Under a power supply's board, live lead ends at 400 V hang 2.6 mm above an earthed steel floor, and the board's left edge passes 0.75 mm from a steel kerb: this piece insulates both, and the right side too. In mm from the case's rear lower left corner, seen from the front (x towards you, y right, z up), the floor's top is z 1, the kerb's face y 1.8, rivet ends reach y 2.1 and the right wall is y 85.4, with a cover lip inside it above z 27.5; the board fills y 2.55 to 83.85 up to x 165, on 4.2 mm pillars at x 10, 71.5 and 161, y 7.5 and 80. Low-voltage leads 0.9 thick run along the right wall outside the insulation and turn in to plugs at x 16 to 23, and a latch leaf between z 11 and 28 swings in to y 5.4 ahead of x 156. On the board a 400 V control card stands upright from x 77 to 121, its pin ends at y 4 and its top at z 35.6, beside the cover's steel left wall; the lined roof comes down to z 37. V0, 60,000 a year.

A folded trough of polycarbonate film, 0.4 thick and V0, fits gaps that no moulded wall would. A steel-rule die cuts it flat in one stroke, and it is folded warm.

- **Left wall:** it stands between rivet ends and board, from y 2.1 to 2.5, and rises to z 36.2. Ahead of x 156 it is cut down to z 10, so the latch can swing.
- **Right wall:** its outer face at y 84.4 leaves a 1.0 channel for the 0.9 leads. It stops at z 26.5, below the cover's lip. Behind x 36 it drops to z 8, and there the leads turn in to their plugs.
- **Floor:** six 4.8 holes pass the pillars with 0.3 all round. The pillars locate the film, and the board above traps it, so it needs no glue.

It runs from x 3.5 to 165.5, just past the board's front edge.

CAD program (FreeCAD, mm):

```python
"""Liner. Insulating film under and beside the board. The fan's and the lamp's leads lie behind its far wall, away from the mains, and come in over the 12 V side."""

import FreeCAD as App
import Part
from FreeCAD import Vector
from math import radians, tan

LENGTH, WIDTH, HEIGHT = 196.5, 86.4, 38.5
T = 0.8  # cover; the case's bends have an inside radius of one thickness
BASE_T = 1.0
ROOF = HEIGHT - T
LIP_FOOT = 27.5
KERB = 7
LEAF_T = 1.0
ROOT_X = 154
LATCH_SWING = 4.8
LEAF_STOP = T + LEAF_T + (LENGTH - ROOT_X) * tan(radians(LATCH_SWING))
BOARD_WIDTH = 81.3
BOARD_FAR = (WIDTH + BOARD_WIDTH) / 2
STANDOFFS = [(x, y) for x in (10, 71.5, 161) for y in (7.5, 80)]
STANDOFF_D = 4.2
LINER_T, LINER_NEAR, LINER_FAR, LINER_X = 0.4, 2.3, 84.2, (3.5, 165.5)
LEAD_EXIT = 36


def block(x0, x1, y0, y1, z0, z1):
    return Part.makeBox(x1 - x0, y1 - y0, z1 - z0, Vector(x0, y0, z0))


def round_bottom(box, radius):
    """Round the two bottom edges that run along x."""
    bottom = box.BoundBox.ZMin + 0.1
    edges = [e for e in box.Edges if e.BoundBox.XLength > 1 and e.BoundBox.ZMax < bottom]
    return box.makeFillet(radius, edges)


floor, (rear, front) = BASE_T + LINER_T / 2, LINER_X
near, far = LINER_NEAR - LINER_T / 2, LINER_FAR + LINER_T / 2  # outer faces of the walls
inside = 0.8  # bend radii
outside = inside + LINER_T

outer = round_bottom(block(rear, front, near, far, BASE_T, ROOF - 1.5), outside)
inner = round_bottom(
    block(rear, front, near + LINER_T, far - LINER_T, BASE_T + LINER_T, HEIGHT), inside
)

liner = outer.cut(inner)
liner = liner.cut(block(0, LENGTH, BOARD_FAR, WIDTH, LIP_FOOT - 1, HEIGHT))  # far wall is lower
liner = liner.cut(block(ROOT_X + 2, LENGTH, 0, LEAF_STOP, KERB + 3, HEIGHT))
liner = liner.cut(block(0, LEAD_EXIT, BOARD_FAR, WIDTH, KERB + 1, HEIGHT))

holes = [
    Part.makeCylinder(STANDOFF_D / 2 + 0.3, LINER_T, Vector(x, y, z))
    for x, y in STANDOFFS
    for z in (floor - LINER_T, floor)
]

result = liner.cut(holes)
Part.show(result)
```
